The front idler of a rubber track slides fore and aft to set the belt's tension. Its carrier holds the axle's bearings and runs in two side plates.

From the idler's axis in mid position:

- Plates: 5 mm thick, 45 mm apart, with slots 48.3 mm high, 8 mm corner radii, from 64 mm behind to 39 mm ahead.
- Travel: 18 mm back and 15 mm forward; the slots' ends are the stops.
- Two 6202 bearings (35 x 11 mm), outer faces flush with the plates' outer faces. The axle's 19 mm collar turns between them.
- An M10 screw pushes from behind, on the axis line. Its block starts 72 mm behind.
- Belt lugs pass 67 mm from the axis in front.
- In hard reverse the belt pulls about 2 kN back and 1 kN down.
- Mud and water; 200 a year.

The travel fixes the length in the slots: 103 − 18 − 15 = 70 mm. So the carrier has a tongue on each face, 70 x 48 mm with 8 mm corners, from 46 mm behind the axis to 24 ahead, and as deep as the plate. About 54 mm of each tongue's edge is straight, so 1 kN down gives 1,000 / (2 × 5 × 54) = 1.9 MPa.

Between the plates the body is 44.7 mm thick, with 0.15 mm of play each side. It ends 52 mm behind the axis, 2 mm short of the screw's block at full travel. The screw's tip presses on solid metal there: 2 kN on about 61 mm² is 33 MPa.

I mill it from 6061-T6, since it has pockets on two faces, and hard anodise it for sliding in grit. Each bearing sits in a 35 mm bore 11 mm deep. The 30 mm bore between them leaves a shoulder and clears the collar.

The part in CadQuery (millimetres):

```python
"""Idler carrier."""

import cadquery as cq

WHEEL_BEARING_SEAT = 35
FRAME_GAP, FRAME_T = 45, 5
FRAME_HALF = FRAME_GAP / 2 + FRAME_T
TONGUE_BACK, TONGUE_FRONT, TONGUE_H, CARRIER_BACK = 46, 24, 48, 52

body = (
    cq.Workplane("XY")
    .center((30 - CARRIER_BACK) / 2, 0)
    .box(30 + CARRIER_BACK, 60, FRAME_GAP - 0.3)
    .edges("|Z")
    .fillet(6)
)
tongue = (
    cq.Workplane("XY")
    .center((TONGUE_FRONT - TONGUE_BACK) / 2, 0)
    .box(TONGUE_FRONT + TONGUE_BACK, TONGUE_H, 2 * FRAME_HALF)
    .edges("|Z")
    .fillet(8)
)

carrier = (
    body.union(tongue)
    .faces(">Z")
    .workplane(origin=(0, 0, 0))
    .cboreHole(30, WHEEL_BEARING_SEAT, 11)
    .faces("<Z")
    .workplane(origin=(0, 0, 0))
    .circle(WHEEL_BEARING_SEAT / 2)
    .cutBlind(-11)
)
carrier = (
    carrier.faces("<Z or >Z")
    .edges(cq.selectors.RadiusNthSelector(-1))
    .chamfer(0.5)
)

result = carrier
```
